Background: the cover closes the underside of a small servo body, 21.5 x 11.5 mm at the joint, and supports its circuit board. Depths are from the joint face.
- Body above: 0.8 mm side walls, screw bosses of 1.5 mm radius at x ±9.3, y ±4.3, and a rib on each side wall at x = -1.3 that ends 0.15 mm above the board.
- Board: 18.4 x 8.8 x 0.8 mm, with its corners notched round the screw bosses (full width only within x ±7.6, full length only within y ±2.6), top face level with the joint, parts on its underside.
- A foam pad, 1.5 mm thick, must press the board upward at x = -5.6, squeezed by about a third.
- Four 1.2 mm screws enter from below, heads 2.4 mm across and 0.8 high; head seats 2.15 mm deep.
- Lead grommet, 4.8 mm wide with a bead round it, crosses the joint in the +x wall and reaches 0.5 mm into the cover when squeezed.
- Everything, heads included, stays within 4.6 mm. It must pass a 22 x 12 mm cut-out.
- Needed: 20,000 a year.

The pad sets the depth. Squeezed to 1.0 mm under a board whose lower face is at 0.8, it puts the floor at 1.8. A floor of 0.8 mm makes the cover 2.6 deep, or 2.95 with the screw heads standing 0.35 proud.

It is injection moulded in glass-filled nylon and opens one way only. The side walls are 1.25 mm thick, so that lips 0.4 wide and 0.6 high can stand on them and enter the body with 0.05 mm of play. The lips end short of the screw bosses and leave gaps for the body's two ribs. Their chamfered tops also guide the board.

Four short ribs stop 0.15 mm under the board, so the pad does the pressing and the ribs only catch it. Corner recesses 0.45 deep take the screw heads. The lead's window is grooved, to trap a bead on the grommet.

CAD program (build123d, mm):

```python
"""Bottom cover. Heights count up from its underside; the joint face, lower_seam, is at z = 2.6."""

from build123d import *

case_length = 21.5
case_width = 11.5
corner_r = 0.5
seam_r = 0.1
lower_seam = 2.6
draft_angle = 0.5
wall, rear_wall, inside_r = 0.8, 1.3, 0.15
joint_play = 0.05
lead_in = 0.2
screw_x, screw_y = 9.3, 4.3
screw_head_d = 2.4
screw_recess = 0.45
screw_clear_d = 1.3
boss_r = 1.5
screw_places = [(sx * screw_x, sy * screw_y) for sx in (-1, 1) for sy in (-1, 1)]
rib = 0.8
cross_wall_x = -1.3
lip_width, lip_height, lip_chamfer = 0.4, 0.6, 0.15
rest_xs, rest_y, board_play = (cross_wall_x, 6.8), 4.0, 0.15
board_thick = 0.8
board_z = lower_seam - board_thick
lead_d = 1.2
lead_z = lower_seam + lead_d / 2
notch_width = 4.8
notch_height = 2.2
bead_width = 0.5
bead_height = 0.35


def level(z):
    return Plane.XY.offset(z)


def top_edges(part):
    return part.faces().filter_by(Plane.XY).sort_by(Axis.Z)[-1].outer_wire().edges()


def bottom_edges(part):
    return part.faces().filter_by(Plane.XY).sort_by(Axis.Z)[0].outer_wire().edges()


def tapered(outline, start, end, angle=draft_angle):
    """The outline, drawn from one height to another with its sides leaning in."""
    solids = []
    for region in outline.faces():
        with BuildPart() as prism:
            with BuildSketch(level(start)):
                add(region)
            extrude(amount=end - start)
            sides = prism.faces().filter_by(lambda face: abs(face.normal_at().Z) < 0.5)
            draft(sides, Plane((0, 0, start), z_dir=(0, 0, end - start)), angle)
        solids += prism.solids()
    return solids


def case_outline(length=case_length, width=case_width, r=corner_r):
    with BuildSketch() as outline:
        RectangleRounded(length, width, r)
    return outline.sketch


def corner_blocks(r, places=screw_places):
    """Corners that reach r inward from the screws, and outward past the walls."""
    side = 6
    with BuildSketch() as blocks:
        with Locations(*[(x + (side / 2 - r) * x / screw_x, y + (side / 2 - r) * y / screw_y) for x, y in places]):
            RectangleRounded(side, side, r)
    return blocks.sketch


def lower_room(side_wall, end):
    """The inside of the cover, from the joint face to the floor"""
    with BuildPart() as room:
        with BuildSketch(mode=Mode.PRIVATE) as outline:
            with Locations(((wall - rear_wall) / 2, 0)):
                Rectangle(case_length - wall - rear_wall, case_width - 2 * side_wall)
            add(corner_blocks(boss_r), mode=Mode.SUBTRACT)
        add(tapered(outline.sketch, lower_seam, end))
        seam, upright, far_end = room.edges().group_by(lambda edge: round(2 * (edge.center().Z - lower_seam) / (end - lower_seam)))
        fillet(far_end + upright.filter_by(lambda edge: edge.center().X < -screw_x - 0.1 or abs(edge.center().Y) > screw_y + 0.1), inside_r)
    return room.part


def wall_ribs(xs, inner_y):
    """Ribs that stand in from both long walls."""
    outer_y = case_width / 2 - wall / 2
    with BuildSketch() as ribs:
        with Locations(*[(x, side * (inner_y + outer_y) / 2) for x in xs for side in (-1, 1)]):
            Rectangle(rib, outer_y - inner_y)
    return ribs.sketch


def grommet_block(height):
    """As long as the rear wall is thick, with a bead round its middle; about the lead's axis at the wall's outer face."""
    with BuildPart() as block:
        with Locations((-rear_wall / 2, 0, 0)):
            Box(rear_wall, notch_width, height)
        with BuildSketch(Plane.YZ.offset(-rear_wall / 2)):
            RectangleRounded(notch_width + 2 * bead_height, height + 2 * bead_height, corner_r)
        extrude(amount=bead_width / 2, both=True)
    return block.part


def lead_notch():
    """The grooved window across the lower seam of the rear wall, whose two jaws squeeze the grommet onto the lead"""
    with BuildPart() as notch:
        with Locations((case_length / 2, 0, lead_z)):
            add(grommet_block(notch_height))
        with Locations((case_length / 2 - rear_wall, 0, lead_z)):
            Box(2 * lead_in, notch_width, notch_height)
    return notch.part


side_wall = wall + joint_play + lip_width
with BuildPart() as cover:
    add(tapered(case_outline(), lower_seam, 0))
    fillet(top_edges(cover) + bottom_edges(cover), seam_r)
    add(lower_room(side_wall, wall), mode=Mode.SUBTRACT)
    add(lead_notch(), mode=Mode.SUBTRACT)

    # Lips that locate between the walls and the screw bosses of the body above, and lead the board in
    with BuildPart() as lips:
        with BuildSketch(level(lower_seam)):
            with GridLocations(0, case_width - 2 * side_wall + lip_width, 1, 2):
                Rectangle(2 * (screw_x - boss_r - joint_play), lip_width)
            with Locations((cross_wall_x, 0)):
                Rectangle(2 * rib, case_width, mode=Mode.SUBTRACT)
        extrude(amount=lip_height)
        chamfer(lips.edges().group_by(Axis.Z)[-1].filter_by(Axis.X), lip_chamfer)

    # Rests under the board
    with BuildSketch(level(wall)):
        add(wall_ribs(rest_xs, rest_y))
    extrude(amount=board_z - board_play - wall)

    # Corner recesses for the screw heads
    with BuildSketch():
        add(corner_blocks(screw_head_d / 2 + seam_r))
    extrude(amount=screw_recess, mode=Mode.SUBTRACT)
    with Locations(*[(x, y, lower_seam) for x, y in screw_places]):
        Hole(screw_clear_d / 2)

result = cover.part
```
